The needle of an airbrush stands 2.4 mm out of its air cap, and this guard must keep the point from being bent when the tool is put down or knocked. It screws onto the air cap, whose front face is the datum: an M4 x 0.5 thread runs 1.9 mm back from there, and a shoulder to seat on lies 2.9 mm back. Paint leaves from a 1.05 mm hole in the middle of that face and must get out without wetting the guard more than it has to. Fingers remove it for cleaning with water, alcohol or acetone, and it should look bright. We make 200,000 airbrushes a year, with one guard each.

The guard is turned complete from brass bar and chromed, which suits the thinners and gives the bright finish.

It is 5.6 mm long. Seated on the shoulder 2.9 mm back, it reaches 2.7 mm ahead of the air cap and covers the needle's point by 0.3 mm. More length would put more wall beside the spray. The mouth opens from 4.0 to 4.4 mm towards the front, so the wall leans away from the paint.

The M4 thread runs in from the rear and needs no relief, because the hole goes right through. The outside narrows from 6.0 mm at the front to 5.4 mm, then steps up to a knurled band 6.6 mm across and 1.8 mm long. This gives fingers something to turn while leaving 0.7 mm of wall over the thread.

CAD program (CadQuery, mm):

```python
"""Needle cap. Z runs rearward from its front end; the air cap's front face lies at Z = 2.7."""

import cadquery as cq


def rise(d, z, edge=0.2):
    """The chamfered front end of a diameter."""
    return [(d - 2 * edge, z), (d, z + edge)]


def fall(d, z, edge=0.2):
    """The chamfered rear end of a diameter."""
    return [(d, z - edge), (d - 2 * edge, z)]


def band(d, start, end, edge=0.2):
    """A diameter that is chamfered at both ends."""
    return rise(d, start, edge) + fall(d, end, edge)


KNURL_DEPTH = 0.25  # of the straight knurl
GUARD_L = 5.6
GUARD_KNURL = (6.6, 3.8, GUARD_L, 18)  # d, start, end, teeth
GUARD = [*rise(6, 0, 0.15), (5.4, GUARD_KNURL[1]), *band(*GUARD_KNURL[:3])]
GUARD_TAP = 4  # an inside thread, plain at its major diameter
GUARD_MOUTH = [(4.4, 0), (GUARD_TAP, 2.2)]


def turned(outline):
    """The solid that an outline sweeps about Z."""
    return (
        cq.Workplane("XZ")
        .polyline([(d / 2, z) for d, z in outline])
        .close()
        .revolve(360, (0, 0, 0), (0, 1, 0))
    )


def knurl(d, start, end, teeth):
    """The flutes of a grip."""
    return (
        cq.Workplane("XY", origin=(0, 0, start))
        .polarArray(d / 2, 0, 360, teeth)
        .polygon(4, 2 * KNURL_DEPTH)
        .extrude(end - start)
    )


guard = turned([*GUARD, (GUARD_TAP, GUARD_L), *reversed(GUARD_MOUTH)])
guard = guard.cut(knurl(*GUARD_KNURL))

result = guard
```
